Six of these hold a tray of circuit boards above the battery in a serving robot; that is 3,600 a year.

Each stands on the chassis plate and carries the tray's underside exactly 170 mm higher. At both ends an M6 × 16 screw comes in along the axis, through 4 mm of chassis below and 3 mm of tray above. A wheel housing's flange stands close by, so there is room for 13 mm across.

The tray weighs about 2 kg with its boards. A jolt at a door strip may put 10 N sideways on the top of each pillar. The place is dry and closed.

Six equal lengths set the tray level, so the length and the square end faces matter most. Turned 6061 bar gives both in one simple piece: faced, chamfered by 0.5 mm and tapped.

The diameter is 12 mm, a stock size that leaves 0.5 mm all round in the room given. Standing alone as a cantilever, a pillar sees 10 N × 170 mm = 1.7 N m. At the tapped end, a ring of 12 over 6 mm, that is about 11 MPa.

The screws reach 12 mm into the lower end and 13 mm into the upper one. Both threads are 17 mm deep, so no screw bottoms before it clamps, and either end can go down.

CAD program (OpenSCAD, mm):

```openscad
// Tray pillar.

$fn = 96;

BODY_Z = 110;
POST_THREAD = 17;
TRAY_Z = 280;
PILLAR_D = 12;
CHAMFER = 0.5;
eps = 0.01;

PITCH = [[3, 0.5], [4, 0.7], [5, 0.8], [6, 1]];

function tap_drill_depth(d, depth) = depth + 2 * lookup(d, PITCH);

// A blind thread from z = 0 down, with the tap drill's end under it.
module tapped_hole(d, depth) {
    core = (d - lookup(d, PITCH)) / 2;
    end = tap_drill_depth(d, depth);
    rotate_extrude()
        polygon([
            [0, eps], [d / 2, eps], [d / 2, -depth], [core, -depth],
            [core, -end], [0, -end - 0.6 * core]
        ]);
}

// A cylinder from z = 0 up, chamfered at both ends.
module chamfered_cylinder(r, h, c) {
    rotate_extrude()
        polygon([
            [0, 0], [r - c, 0], [r, c],
            [r, h - c], [r - c, h], [0, h]
        ]);
}

difference() {
    chamfered_cylinder(PILLAR_D / 2, TRAY_Z - BODY_Z, CHAMFER);
    rotate([180, 0, 0])
        tapped_hole(6, POST_THREAD);
    translate([0, 0, TRAY_Z - BODY_Z])
        tapped_hole(6, POST_THREAD);
}
```
